In a vacuum gate valve, a round stainless stem of 21.95 mm diameter slides 59 mm up and down through a fixed stainless flange, and this part keeps it centred there, dry, in high vacuum and at bakes of up to 150 °C; 300 are needed a year. Measured down from the flange's top face, the flange's bore is 26 mm wide for 14 mm and 34 mm wide below that, where a circlip of 29 mm inside diameter has its upper face 16.2 mm down. The linkage's side pulls on the stem cancel, but the bellows above the flange closes round the stem, so its inside can be pumped out only past this part.

Dry sliding in a baked vacuum calls for a zinc-free metal that doesn't gall on stainless, so the bush is turned from CuSn12 tin bronze. Its 22 mm bore gives the stem 0.05 mm of play. The outside, 25.95 mm, slips into the flange by hand. At 130 °C above room temperature the bronze grows only about 0.004 mm more than the steel over 26 mm, so the fit stays free.

The 14 mm body fills the narrow bore. A rim of 33.5 × 2 mm meets the step when the rising stem drags the bush up, and the circlip catches it on the way down, with 0.2 mm of end play.

A slot 3 mm wide and 0.7 mm deep runs the full length of the bore. Without it, gas in the bellows could leave only through the running fits. Under the slot 1.3 mm of wall remains. The upper edge is chamfered 0.5 mm to enter the flange.

The part in build123d (millimetres):

```python
"""Stem bush. z points up from the rim's upper face, which meets the flange's step; the flange's top face is at z = 14."""

from build123d import *

RUN = 0.05
STEM_D = 22
BUSH_D, BUSH_L, BUSH_RIM_D, BUSH_RIM_T, BUSH_VENT = 26, 14, 33.5, 2, (3, 0.7)


def steps(start, *lengths):
    """A stepped round along z, from start through each (diameter, end)."""
    for d, end in lengths:
        with Locations((0, 0, (start + end) / 2)):
            Cylinder(d / 2, abs(end - start))
        start = end


def rim(builder, end):
    """The largest circle at the top (-1) or the bottom (0) of a round piece."""
    return builder.edges().filter_by(GeomType.CIRCLE).group_by(Axis.Z)[end].sort_by(SortBy.RADIUS)[-1]


def keyway(width, reach, length):
    """A slot beside the z axis, toward +x, cut that length each way from z = 0."""
    Box(reach, width, 2 * length, align=(Align.MIN, Align.CENTER, Align.CENTER), mode=Mode.SUBTRACT)


with BuildPart() as p:
    steps(-BUSH_RIM_T, (BUSH_RIM_D, 0), (BUSH_D - RUN, BUSH_L))
    chamfer(rim(p, -1), 0.5)
    Hole(STEM_D / 2)
    keyway(BUSH_VENT[0], STEM_D / 2 + BUSH_VENT[1], BUSH_L)  # vents the bellows

result = p.part
```
